- Reaches out from a moving slide to carry a small air cylinder that pushes sheets square.
- Datum: midway between the slide's two beams, on the shelf's own centreline; x runs outward.
- The beams, 50 mm wide and centred at x = ±110, stand on its top face.
- Cylinder stand: base 70 × 60 mm, starting at x = 532; four M6 screws from below, at x = 547 and 587, 15 mm either side.
- Push: 100 N along x, 154 mm above the shelf.
- Valve block under it: M4 at x = 220 and 320. Vacuum ejector on top: M4 at x = 275, ±29 mm. Earth stud: M6 at (192, 25).
- A fixed guard passes 58 mm from the centreline on one side.
- 40 a year; accelerates at 7.6 m/s².

Everything here hangs on an arm nearly half a metre long, so stiffness matters more than strength. One flat S235 plate, 12.7 mm thick and 97 mm wide, runs under both beams and on to x = 620. Welding it to two beams 220 mm apart gives the overhang a firm root, better than a bracket on the outer beam alone.

The push makes 100 N × 154 mm = 15 N m. Stress is only 6 MPa, but the plate tilts enough to let the pad back by about 0.3 mm. That is acceptable if the sheet's fence is set with the cylinder pushing.

Half the width is 48.5 mm, which leaves 9.5 mm to the passing guard. Laser cutting gives the outline; the holes are drilled in a jig. The stand's holes are clear, since its screws come from below. Those for valves, ejector and earth are tapped, so no nuts are needed.

The model, in build123d:

```python
"""Shelf."""

from build123d import *

def grid(xs, ys, z=0):
    return [(x, y, z) for x in xs for y in ys]


def pair(pitch, middle=0):
    return (middle - pitch / 2, middle + pitch / 2)


T13 = 12.7
CLEAR = {3: 3.4, 4: 4.5, 5: 5.5, 6: 6.6, 8: 9, 10: 11, 12: 13.5}
UP = (0, 0, 1)
DOWN = (0, 0, -1)
EJECTOR = (19, 70, 52)
STAND_X = (-230, -110)
MANIFOLD_BOLTS = pair(100, sum(STAND_X) / 2)
FEED_RAIL_X = 110
SADDLE_PLATE = (440, 97)
SADDLE_BEAM = (50, 50, 4)
SHELF_Y = 2335
SHELF_X = 620
SADDLE_HALF = FEED_RAIL_X + SADDLE_BEAM[0] / 2
SQUARE_X = 532
SQUARE_STAND = (70, 60)
STAND_SCREWS = grid(pair(40), pair(30))
SHELF_VALVES_X, SHELF_EJECTOR_X, SADDLE_EARTH = 270, 275, (192, SHELF_Y + 25)


def on(point, way=UP, x=None):
    """A place whose z axis points along way."""
    return Plane(point, x_dir=x, z_dir=way).location


def boss(d, length, way, points, mode=Mode.ADD):
    with Locations(*[on(p, way) for p in points]):
        Cylinder(d / 2, length, align=(Align.CENTER, Align.CENTER, Align.MIN), mode=mode)


def holes(d, depth, face, points):
    """Holes from points on a face that looks along face."""
    boss(d, depth, -Vector(face), points, Mode.SUBTRACT)


def rectangle(xs, ys, radius=0):
    with BuildSketch() as s:
        with Locations((sum(xs) / 2, sum(ys) / 2)):
            Rectangle(abs(xs[1] - xs[0]), abs(ys[1] - ys[0]))
        if radius:
            fillet(s.vertices(), radius)
    return s.sketch


with BuildPart() as p:
    extrude(rectangle((-SADDLE_HALF, SHELF_X), pair(SADDLE_PLATE[1]), 5), T13)
    holes(CLEAR[6], T13, DOWN, [(SQUARE_X + SQUARE_STAND[0] / 2 + x, y, 0) for x, y, _ in STAND_SCREWS])
    holes(4, T13, DOWN, grid(pair(MANIFOLD_BOLTS[1] - MANIFOLD_BOLTS[0], SHELF_VALVES_X), [0]) + grid([SHELF_EJECTOR_X], pair(EJECTOR[1] - 12)))
    holes(6, T13, DOWN, [(SADDLE_EARTH[0], SADDLE_EARTH[1] - SHELF_Y, 0)])

result = p.part
```
